Each folding arm of the drone has a cable loom that a shock cord keeps pulling into the arm, with up to 31 N. No plug or lug may feel that pull, so the loom must be tied down where it enters the hinge.

The place is the back of an aluminium hinge block: a flat face with a 32 mm bore through it. The pull runs into the bore, along its axis. The sleeved loom is 17 mm across where it is tied and lies on the bore's axis. The tie is a standard 4.8 mm cable tie. Finished leads must still be threaded through one at a time; the largest end is a cable lug 12 mm wide with an 8 mm barrel.

Expect vibration, damp and pesticide mist. We need 1,200 a year.

I let the pull seat the part. A spigot of 31.8 mm goes 12 mm into the bore, and a 2 mm flange, 35.8 mm across, lies on the block's back face. The cord draws that flange against the metal, so the adhesive only stops it from turning or falling out.

The spigot's bore is 27 mm, and its rims are rounded, since leads rub there as they are threaded. Behind the flange a cradle reaches back 8 mm, hollowed to the loom's 17 mm and 3 mm thick underneath. It is open on top, so lugs pass before the loom is gathered and tied. A lip at its end stands 2 mm down and keeps the tie from slipping off. Once tied, the loom rubs on the two end rims of the 17 mm hollow, one at the lip and one 6 mm inside the ring. Left sharp, they would chafe the hose and leads, so both are rounded by 1 mm.

Ring, cradle and lip in one piece would need slides in a mould. Printed in PA12 powder, the shape needs no tool, and nylon stands the damp and the vibration.

CAD program (build123d, mm):

```python
"""Loom anchor. Bonded into the back of a hinge root. The arm's loom is tied on its cradle, so the shock cord's pull (31 N at most) ends on its flange.
Lugs and plugs pass through it one by one.
The bore's axis is x, and the pull runs toward +x. The back face of the hinge root, the aluminium block, lies at x = -60; z is up."""

import math
from build123d import *

ROOT_LENGTH = 60
CABLE_WAY = 32
LOOM_D = 17
ANCHOR_LENGTH = 12
ANCHOR_FLANGE = 2
ANCHOR_BORE = 27
CRADLE_LENGTH = 8
CRADLE_T = 3
TIE_W = 4.8
X = Vector(1, 0, 0)
Z = Vector(0, 0, 1)
UP = (Align.CENTER, Align.CENTER, Align.MIN)
CUT = Mode.SUBTRACT


def sin(degrees):
    return math.sin(math.radians(degrees))


def tan(degrees):
    return math.tan(math.radians(degrees))


def facing(point, axis=Z):
    """The place at point whose z runs along axis."""
    return Plane(origin=point, z_dir=axis).location


def rounded(points):
    """A face from corners (x, y) or (x, y, radius)."""
    spots, runs = [Vector(p[0], p[1]) for p in points], []
    for k, corner in enumerate(spots):
        back, on = (spots[k - 1] - corner).normalized(), (spots[(k + 1) % len(spots)] - corner).normalized()
        radius, half = points[k][2] if len(points[k]) > 2 else 0, back.get_angle(on) / 2
        reach, rise = radius / tan(half), radius / sin(half) - radius
        runs.append((corner + back * reach, corner + (back + on).normalized() * rise, corner + on * reach) if radius else (corner,))
    edges = []
    for run, following in zip(runs, runs[1:] + runs[:1]):
        if len(run) == 3:
            edges.append(Edge.make_three_point_arc(*run))
        edges.append(Edge.make_line(run[-1], following[0]))
    return Face(Wire(edges))


def mirrored(points):
    """The corners of a right half, and those of the left half after them."""
    return points + [(-p[0], *p[1:]) for p in reversed(points)]


def prism(points, plane, start, end, mode=Mode.ADD, taper=0):
    """Extrudes an outline on plane from start to end along the plane's normal."""
    face = plane.offset(start) * rounded(points)
    way = plane.z_dir * math.copysign(1, end - start)
    return extrude(face if face.normal_at().dot(way) > 0 else -face, abs(end - start), taper=taper, mode=mode)


def box_corners(u0, u1, v0, v1, radius=0):
    return [(u0, v0, radius), (u1, v0, radius), (u1, v1, radius), (u0, v1, radius)]


def block(xs, ys, zs, radius=0, mode=Mode.ADD):
    return prism(box_corners(*xs, *ys, radius), Plane.XY, *zs, mode)


def span(size, centre=0):
    return (centre - size / 2, centre + size / 2)


def post(point, axis, d, length, mode=Mode.ADD, taper=0):
    """A round boss that stands on point, narrowing by taper degrees a side."""
    with Locations(facing(point, axis)):
        if taper:
            return Cone(d / 2, d / 2 - length * tan(taper), length, align=UP, mode=mode)
        return Cylinder(d / 2, length, align=UP, mode=mode)


def bore(point, axis, d, depth):
    """A hole that enters at point and runs along axis."""
    post(point, axis, d, depth, CUT)


CRADLE_START, CRADLE_Z = -ROOT_LENGTH - ANCHOR_FLANGE, -LOOM_D / 2 - CRADLE_T
TIE_X = span(TIE_W, CRADLE_START - 1 - TIE_W / 2)


def tie_outline(wall=0):
    """Round the loom and its cradle, as (y, z)."""
    half = LOOM_D / 2 + wall
    return mirrored([(half, CRADLE_Z - wall, 2 + wall), (half, half, half - 0.1)])


end, inside, outside = CRADLE_START - CRADLE_LENGTH, ANCHOR_BORE / 2, CABLE_WAY / 2 - 0.1
front, half = ANCHOR_LENGTH - ROOT_LENGTH, LOOM_D / 2
with BuildPart() as cradle:
    prism(tie_outline(), Plane.YZ, end, CRADLE_START)
    block((end, TIE_X[0] - 0.4), span(LOOM_D - 4), (CRADLE_Z - 2, 0))
    block((CRADLE_START, CRADLE_START + 6), span(LOOM_D), (-inside, 0))
    split(bisect_by=Plane.XY.offset(-0.6 * half), keep=Keep.BOTTOM)
    bore((end, 0, 0), X, LOOM_D, front - end)
    fillet(cradle.edges().filter_by(GeomType.CIRCLE).group_by(SortBy.RADIUS)[-1], 1)  # the hollow's end rims, on which the tied loom rubs
with BuildPart() as part:
    revolve(rounded([(CRADLE_START, inside, 1.5), (front, inside, 1), (front, outside - 0.6), (front - 0.6, outside), (-ROOT_LENGTH, outside),
                     (-ROOT_LENGTH, outside + 2), (CRADLE_START, outside + 2)]), Axis.X)
    add(cradle.part)

result = part.part
```
